The screw in question drives a syringe pump's plungers through a split nut 10.4 mm long, which will be tapped to suit your thread. The motor and belt give 12,800 steps per screw turn, and each step may move the nut 0.1 µm at most. With the power off, 334 N on the nut must not turn the screw. A stalled motor can reach 650 N.

Positions run along the axis from the left face of the fixed bearings. Two 6 mm bore bearings fill 0 to 12 mm, and a thrust collar of 6.05 mm bore fills 12 to 22.5 mm. To the left come a 4 mm spacer, a 6 mm bore pulley at −4 to −20 mm with an M3 set screw at −16 mm, and an M6 lock nut 7 mm long. The nut works between 30 and 186 mm. A third bearing, 6 mm bore and 6 mm wide, is pressed on at 216 mm. The screw passes through a 10 mm hole in the pusher. It runs greased, at up to 142 rev/min. Make 1,500 a year.

Fine steps and no back-driving decide the thread. At 12,800 steps a turn, 0.1 µm allows a lead of 1.28 mm. I take 5/16-24: its 1.058 mm lead gives 0.083 µm a step. The lead angle is about 2.7°, well under the friction angle of nearly 6° at a friction of 0.1, so load alone can't turn it.

The material is 304 stainless. The thread is rolled, which leaves smooth, work-hardened flanks, and the journals are then turned.

At 7.94 mm outside, the screw passes the 10 mm hole with 1 mm all round. When it infuses it is a strut, up to about 174 mm long. With a 6.6 mm core it would buckle at about 5,900 N, nine times the stall load.

The thread runs from 22.5 to 216 mm, and its ends form the shoulders for the thrust collar and the far bearing. The left journal is 6 mm in diameter and 51 mm long, enough for collar, bearings, spacer, pulley and nut, whose M6 thread is still to be added. A flat 0.5 mm deep takes the pulley's set screw. The far journal is 6.005 mm, for the press fit.

CAD program (build123d, mm):

```python
"""Lead screw along z, its left end at the low end. The brief's zero, the left face of the fixed bearings, is at z = -117 (MOTOR_X). The rolled thread is drawn plain."""

from build123d import *

DRIVE_X = -96.5
CHAMBER_X = -20.5
BEARING_B = 6
JOURNAL = 6
FAR_JOURNAL = JOURNAL + 0.005
SCREW_D = 7.94
THREAD_FROM = -94.5
THREAD_TO = 99
SCREW_TIP = -145.5
SPACER_L = 4
PULLEY_L = 16
MOTOR_X = DRIVE_X + CHAMBER_X
PULLEY_X = MOTOR_X - SPACER_L - PULLEY_L
CUT = Mode.SUBTRACT


def block(x, y, z, mode=Mode.ADD):
    """A box between two values of each of x, y and z."""
    with Locations((sum(x) / 2, sum(y) / 2, sum(z) / 2)):
        Box(*(abs(b - a) for a, b in (x, y, z)), mode=mode)


def turned(*outline):
    """A round piece about z, from the (diameter, z) corners of its section."""
    with BuildPart() as piece:
        with BuildSketch(Plane.XZ):
            Polygon(*[(d / 2, z) for d, z in outline], align=None)
        revolve(axis=Axis.Z)
    return piece.part


SCREW_END, SCREW_FLAT = THREAD_TO + BEARING_B, (PULLEY_X + 1, PULLEY_X + 7, JOURNAL / 2 - 0.5)

with BuildPart() as screw:
    add(turned((0, SCREW_TIP), (JOURNAL - 1.4, SCREW_TIP), (JOURNAL, SCREW_TIP + 0.7), (JOURNAL, THREAD_FROM), (SCREW_D, THREAD_FROM),
               (SCREW_D, THREAD_TO), (FAR_JOURNAL, THREAD_TO), (FAR_JOURNAL, SCREW_END - 0.4), (FAR_JOURNAL - 0.8, SCREW_END), (0, SCREW_END)))
    block((SCREW_FLAT[2], JOURNAL), (-JOURNAL, JOURNAL), SCREW_FLAT[:2], CUT)

result = screw.part
```
